At the front of a small robot base, a bar on each side joins two upright plates and supports the sheet deck. The plates' facing sides are 127 mm apart, and each has two 4.5 mm holes for the bar, 7 and 21 mm below the deck's underside. Measured from the front plate, the deck has screws for M4 at 23 and 98 mm. On one side, a bracket with the emergency stop button hangs under the bar. Its top face must lie 28 mm below the deck's underside, and its M4 screws are at 38 and 68 mm. A hand may hit the button with 100 N, 41 mm to the side of the bar's centre line. The bars should be interchangeable. Four are needed a year, for dry indoor use.

A piece of 20 × 30 mm 6061 bar is milled to 16 × 28 mm, then drilled and tapped. Its ends are milled to the 127 mm too, because saw cuts wouldn't hold the two plates parallel. The 28 mm height puts the stop bracket at its level without a spacer.

Each end has two M4 threads, 14 mm apart. The blow on the button twists the bar with 100 × 0.041 = 4.1 N m. The end nearer the button takes 74/127 of that, or about 170 N on each of its screws. A single screw per end would resist it only by friction.

All threads are 10 mm deep, so those from above and below can't meet within the bar's height. Both bars get the bracket's threads, and one bar simply leaves them empty. That keeps one part for both sides.

CAD program (CadQuery, mm):

```python
"""Front rail. x runs rearward and z up: the front plate's inner face is at x = -211, the deck's underside at z = 201, and the bar's centre line at y = 0."""

import cadquery as cq

FRONT = (-1, 0, 0)
REAR = (1, 0, 0)
DOWN = (0, 0, -1)
UP = (0, 0, 1)
PITCH = {4: 0.7}
PLATE_T = 8
FRAME_TOP = 201
NOSE_X = -211
BAY_FRONT_X = -76
RAIL_W = 16
RAIL_H = 28

RAIL_LOW = FRAME_TOP - RAIL_H
RAIL_SCREW_Z = (RAIL_LOW + 7, FRAME_TOP - 7)
FRONT_RAIL_X = (-188, -113)
STOP_SCREW_X = (-173, -143)


def tap(body, plane, spots, m, depth):
    """A blind thread, with the tap drill's run-out under it."""
    core, floor = m - PITCH[m], depth + 2 * PITCH[m]
    thread = cq.Workplane(plane).pushPoints(spots).circle(m / 2).extrude(-depth)
    drill = cq.Workplane(plane).pushPoints(spots).circle(core / 2).extrude(-floor)
    return body.cut(thread).cut(drill)


start = NOSE_X
end = BAY_FRONT_X - PLATE_T
deck_x = FRONT_RAIL_X
under_x = STOP_SCREW_X

bar = cq.Workplane("XY", origin=(start, 0, RAIL_LOW)).box(
    end - start, RAIL_W, RAIL_H, centered=(False, True, False)
)

# End faces: local y is up
end_spots = [(0, z) for z in RAIL_SCREW_Z]
bar = tap(bar, cq.Plane((start, 0, 0), (0, -1, 0), FRONT), end_spots, 4, 10)
bar = tap(bar, cq.Plane((end, 0, 0), (0, 1, 0), REAR), end_spots, 4, 10)

# Top and underside: local x is the rail's x
bar = tap(bar, cq.Plane((0, 0, FRAME_TOP), (1, 0, 0), UP), [(x, 0) for x in deck_x], 4, 10)
bar = tap(bar, cq.Plane((0, 0, RAIL_LOW), (1, 0, 0), DOWN), [(x, 0) for x in under_x], 4, 10)

result = bar
```
